Liquid leaves our burette through a tube inside the spout's arm. Please design that tube, for 2,000 a year.

Distances are outward from the bottle's axis, heights from the spout's horizontal axis. The tube starts at 49 mm out, height 0, against the shoulder of a level barb 8 mm long with a 4.4 mm crest. It ends at 157.6 mm out and 19.9 mm down, pointing 77° below the horizontal, where a nozzle with the same barb is pushed in.

Near the end it passes over a curved bridge of 16.8 mm radius, centred 136 mm out and 15 mm down. The arm's nose leaves a channel 6.3 mm high and at least 6.2 mm wide there, open in front so that the user can watch the liquid.

The tube turns with the spout and doesn't flex in use. Pressure is 0.5 bar at most. A bubble inside costs reagent to drive out. Acids, alkali, iodine, permanganate, bleach and ethanol pass through, and it must bear steam at 121 °C.

Users have to spot a bubble before they titrate, so the tube must be clear as well as proof against the reagents. FEP is both, and it can be bent with heat so that it keeps its shape.

It is 6 mm outside, which fits the nose with 0.3 mm to spare in height, and 4 mm inside. The 4.4 mm barbs stretch that bore by 10% and hold without clips. At 0.5 bar the 1 mm wall carries 0.05 x 2/1 = 0.1 MPa.

From the first barb the tube runs level for 9 mm, so the barb sits in a straight piece. It then rises by 3.7° and runs straight for 73 mm, which brings it over the bridge. There it turns down through 80.7° at a 20 mm radius, leaving about 0.1 mm above the bridge. The last 9.5 mm are straight for the nozzle's 8 mm barb.

The length is 123.5 mm along the middle, so the tube holds 12.57 mm² x 123.5 mm = 1.55 mL. That is the most a purge of this tube has to replace.

The model, in CadQuery:

```python
"""Discharge tube."""

import math
import cadquery as cq

ROTOR_Y = 0.5
ROTOR_L = 49.5
BEND_R = 20
TUBE_D, TUBE_BORE, TUBE_START = 6, 4, ROTOR_Y - ROTOR_L
TUBE_LEAD, TUBE_RISE, TUBE_RISE_R, TUBE_RUN, TUBE_DROP, TUBE_TAIL = 9, 3.7, 60, 73, 80.7, 9.5


def arc_chord(radius, heading, turn):
    """The step from start to end of an arc that sets off at heading and turns left by turn."""
    length = 2 * radius * math.sin(math.radians(abs(turn) / 2))
    angle = math.radians(heading + turn / 2)
    return (length * math.cos(angle), length * math.sin(angle))


def tube_path():
    run_heading = 180 - TUBE_RISE
    return (
        cq.Workplane("YZ")
        .moveTo(TUBE_START, 0)
        .lineTo(TUBE_START - TUBE_LEAD, 0)
        .tangentArcPoint(arc_chord(TUBE_RISE_R, 180, -TUBE_RISE), relative=True)
        .polarLine(TUBE_RUN, run_heading)
        .tangentArcPoint(arc_chord(BEND_R, run_heading, TUBE_DROP), relative=True)
        .polarLine(TUBE_TAIL, run_heading + TUBE_DROP)
        .wire()
    )


tube = (
    cq.Workplane("XZ", origin=(0, TUBE_START, 0))
    .circle(TUBE_D / 2)
    .circle(TUBE_BORE / 2)
    .sweep(tube_path())
)

result = tube
```
